Design the worm that drives an actuator's bronze wheel from an upright motor. The motor must lift out and leave the worm in mesh. Heights are from the wheel's axis.

- Wheel: 26 teeth, axial pitch 4 mm, pressure angle 20°, right-handed, centres 23 mm apart. From the worm's axis, its throat lies 5.15 mm away and its tooth roots 8 mm. Ratio 13:1.
- Ball bearing 15 x 28 x 7 mm, at 19.5 to 26.5 mm, takes thrust both ways.
- Plain bush, 8 mm bore, at -23 to -13 mm.
- Motor shaft: 8 mm, tip at 27.2 mm, with a 3 x 14 mm cross pin at 33.5 mm. The motor's underside is at 37.2 mm.
- The worm goes in from above; its room narrows to 17 mm at the bush.
- Overload: 6.4 N m at the wheel, pitch radius 16.55 mm.
- Up to 6,300 rpm, greased.
- 5,000 a year.

Thirteen to one on 26 teeth calls for two starts, so the lead is 8 mm. The worm is turned from 42CrMo4, nitrided and polished on its flanks: a hard, smooth thread beds the softer bronze wheel in without wearing much itself.

The thread is 15.4 mm outside and 9.7 mm at its root, which leaves 0.3 mm of clearance to the wheel's roots and to its throat.

Thrust at overload is 6.4 / 0.01655 = 390 N, either way. A 17.5 mm collar under the bearing and a circlip groove above it pass that on, so the 8 mm journal in the bush takes side load alone.

The head has an 8.2 mm bore for the shaft and an open slot, 3.2 mm wide and 5 mm deep, for the cross pin. The pin stays 0.5 mm clear of the slot's floor, so it passes torque but no thrust, and the motor lifts straight out.

CAD program (build123d, mm):

```python
"""Worm. z is the height. Two starts. The motor's cross pin floats in the slot, and passes torque alone."""

from math import radians, tan
from build123d import *

BUSH_D = 8
STARTS = 2
PRESSURE_ANGLE = 20
WORM_D, WORM_ROOT_D, WORM_LEAD, WORM_L, WORM_GAP = 15.4, 9.7, 8, 23, 0.95
WORM_TIP_Z, WORM_NECK_D, WORM_COLLAR_D, WORM_COLLAR_Z, WORM_TOP_Z = -22.5, 9.5, 17.5, 17.5, 36.5
WORM_BORE_D = 8.2
WORM_BORE_L = 10.5
WORM_SLOT_W = 3.2
WORM_SLOT_DEPTH = 5
WORM_HEAD_D = 15
WORM_BEARING_W = 7
WORM_BEARING_Z = 19.5
CLIP_Z, CLIP_T, CLIP_GROOVE_D = WORM_BEARING_Z + WORM_BEARING_W, 1, 14.3
CENTRE_DEPTH = 2.2


def half(*points, plane=Plane.XZ):
    """A half section through (diameter, z) points, to be revolved."""
    return Face(Wire.make_polygon([plane.from_local_coords((d / 2, z)) for d, z in points]))


def band(d0, d1, z0, z1, plane=Plane.XZ):
    """The half section of a plain ring or groove."""
    return half((d0, z0), (d1, z0), (d1, z1), (d0, z1), plane=plane)


def taper(length, angle):
    """What a diameter loses over a drafted length."""
    return 2 * length * tan(radians(angle))


def centre(z, way):
    """The centre hole that the tailstock leaves in an end."""
    return [(0, z + way * CENTRE_DEPTH), (taper(CENTRE_DEPTH, 30), z)]


def groove_turn(root_d, mouth_d, root_w, flank, lead):
    """One turn of a right-handed thread groove that starts on +X at z = 0."""
    mouth_w = root_w + abs(mouth_d - root_d) * tan(radians(flank))
    section = half((root_d, -root_w / 2), (mouth_d, -mouth_w / 2), (mouth_d, mouth_w / 2), (root_d, root_w / 2))
    return Solid.sweep(section, Wire([Edge.make_helix(lead, lead, root_d / 2)]), is_frenet=True)


WORM_CREST_Z = (WORM_L - WORM_D + WORM_NECK_D) / 2
WORM_TIP = [(BUSH_D - 1.03, WORM_TIP_Z), (BUSH_D - 0.03, WORM_TIP_Z + 0.5), (BUSH_D - 0.03, -WORM_L / 2), (WORM_NECK_D, -WORM_L / 2), (WORM_D, -WORM_CREST_Z), (WORM_D, WORM_CREST_Z)]
WORM_SEAT_D = WORM_HEAD_D + 0.01  # 15 m5
WORM_HEAD = [(WORM_HEAD_D - 1, WORM_TOP_Z), (WORM_SEAT_D, WORM_TOP_Z - 0.5), (WORM_SEAT_D, WORM_BEARING_Z), (WORM_COLLAR_D, WORM_BEARING_Z), (WORM_COLLAR_D, WORM_COLLAR_Z)]
CLIP_GROOVE = (CLIP_GROOVE_D, CLIP_Z, CLIP_Z + CLIP_T + 0.1)

turn = groove_turn(WORM_ROOT_D, WORM_D + 0.4, WORM_GAP, PRESSURE_ANGLE, WORM_LEAD)
with BuildPart() as worm:
    revolve(half(*centre(WORM_TIP_Z, 1), *WORM_TIP, (WORM_NECK_D, WORM_L / 2), (WORM_NECK_D, WORM_COLLAR_Z), (0, WORM_COLLAR_Z)), Axis.Z)
    for start in range(STARTS):
        with Locations(*[(0, 0, (k + start / STARTS) * WORM_LEAD) for k in range(-2, 2)]):
            add(turn, mode=Mode.SUBTRACT)
    floor = WORM_TOP_Z - WORM_BORE_L
    revolve(half(*WORM_HEAD, (0, WORM_COLLAR_Z), (0, floor), (WORM_BORE_D, floor), (WORM_BORE_D, WORM_TOP_Z)), Axis.Z)
    revolve(band(CLIP_GROOVE[0], WORM_SEAT_D, *CLIP_GROOVE[1:]), Axis.Z, mode=Mode.SUBTRACT)
    with Locations((0, 0, WORM_TOP_Z)):
        Box(WORM_COLLAR_D, WORM_SLOT_W, 2 * WORM_SLOT_DEPTH, mode=Mode.SUBTRACT)

result = worm.part
```
